Operators open this cap by hand at each cartridge change. It closes a tube that holds air at up to 6 bar. If someone forgets to vent, the pressure must escape before the cap comes free.

Datum: the tube's axis and upper rim. The tube has an M56 x 1.5 male thread from the rim down to 11.5 mm. Below it, centred 12.9 mm under the rim, an O-ring of 2 mm cord lies in a groove with a 54.2 mm floor; the tube is 57 mm across there. The cartridge is up to 50 mm across and stands 18 mm above the rim.

An M5 air elbow with a flat sealing washer enters from the rear, 12 mm above the rim. An M5 bleed valve sits on top, in the centre. We need 300 a year.

Start with the thrust: 0.6 MPa on the 57.4 mm sealing bore is 1,550 N. The cap's 8 mm of M56 x 1.5 thread, a third of which gives way to vent gaps, carries that at about 3 MPa in shear.

The O-ring seals radially. The bore leaves 1.6 mm for its 2 mm cord, a squeeze of 20%, so the cap needs no tightening. The bore is short and opens into a cone. After about two turns the ring is free, while over 7 mm of thread still holds. The cap comes off after about seven turns.

Freeing the ring is not enough. Past its seal, an unbroken thread would leave the air only its play, a spiral of five turns with a section of some 0.2 mm². An empty cartridge leaves nearly half a litre at 6 bar, which would need well over half a minute to pass; the last five turns take seconds. So four gaps, each 15 mm wide, are milled through the whole length of the cap's thread, out to 57 mm diameter. They open 30 mm² past the tube's thread, 150 times as much, so the air is out in well under a second. The sealing bore, at 57.4 mm, stays whole.

The ceiling is 20 mm above the rim, 2 mm clear of the cartridge, and the inside is 52 mm wide. The top is 6 mm thick. The 64 mm outside diameter leaves a 6 mm wall for the elbow's M5 thread, with a 10 mm spot face for its washer.

It is bored and threaded from 65 mm bar in 6061; the gaps and the side port are cut on the mill. The finish is black anodising.

The part in build123d (millimetres):

```python
"""Holder cap. Heights count from the holder's seat, so the tube's rim is at 254; the rear is +Y."""

from functools import cache
from build123d import *

CAP_D = 64
TUBE_TOP = 254
CAP_CEILING = 274
CAP_TOP = 280
CAP_THREAD = (56, 1.5, 243, TUBE_TOP - 3)
CAP_OUT = [(CAP_D - 1, 238), (CAP_D, 238.5), (CAP_D, CAP_TOP - 1), (CAP_D - 2, CAP_TOP)]
CAP_IN = [(58.6, 238), (57.4, 239.3), (57.4, CAP_THREAD[2]), (56, CAP_THREAD[2]), (56, CAP_THREAD[3]), (56.6, CAP_THREAD[3]), (56.6, TUBE_TOP), (52, TUBE_TOP), (52, CAP_CEILING), (5, CAP_CEILING), (5, CAP_TOP)]
CAP_PORT_Z = 266
CAP_SPOT_D, CAP_SPOT_Y = 10, CAP_D / 2 - 0.5  # a flat seat for the air elbow's sealing washer
CAP_GAP_D, CAP_GAP_W = 57, 15  # four gaps in the thread; they stay inside the sealing bore's diameter
ADD = Mode.ADD
CUT = Mode.SUBTRACT
KEEP = Mode.INTERSECT
NY = (0, -1, 0)
FOOTED = (Align.CENTER, Align.CENTER, Align.MIN)


def outline(plane, corners):
    """A sketch through corners (u, v) or (u, v, radius)."""
    with BuildSketch(plane) as sketch:
        Polygon(*[c[:2] for c in corners], align=None)
        for u, v, radius in (c for c in corners if len(c) > 2 and c[2]):
            fillet(sketch.vertices().sort_by_distance((u, v, 0))[0], radius)
    return sketch.sketch


def turned(outside, inside=None, mode=ADD):
    """Revolves outlines of (diameter, height) about Z."""
    inside = inside or [(0, outside[0][1]), (0, outside[-1][1])]
    revolve(outline(Plane.XZ, [(d / 2, z) for d, z in outside + inside[::-1]]), Axis.Z, mode=mode)


def boss(spots, way, d, length, mode=ADD):
    with Locations(*[Plane(spot, z_dir=way) for spot in spots]):
        Cylinder(d / 2, length, align=FOOTED, mode=mode)


def drill(spots, way, d, depth):
    boss(spots, way, d, depth, CUT)


@cache
def make_holder_cap():
    with BuildPart() as part:
        turned(CAP_OUT, CAP_IN)
        with BuildSketch(Plane.XY.offset(CAP_THREAD[2])):  # the gaps let the air out while the thread still holds
            Rectangle(CAP_D, CAP_GAP_W)
            Rectangle(CAP_GAP_W, CAP_D)
            Circle(CAP_GAP_D / 2, mode=KEEP)
        extrude(amount=CAP_THREAD[3] - CAP_THREAD[2], mode=CUT)
        drill([(0, CAP_D / 2, CAP_PORT_Z)], NY, CAP_SPOT_D, CAP_D / 2 - CAP_SPOT_Y)
        drill([(0, CAP_SPOT_Y, CAP_PORT_Z)], NY, 5, 4.5)  # M5 air port at the rear
        drill([(0, CAP_D / 2, CAP_PORT_Z)], NY, 4.2, 8)
    return part.part


result = make_holder_cap()
```
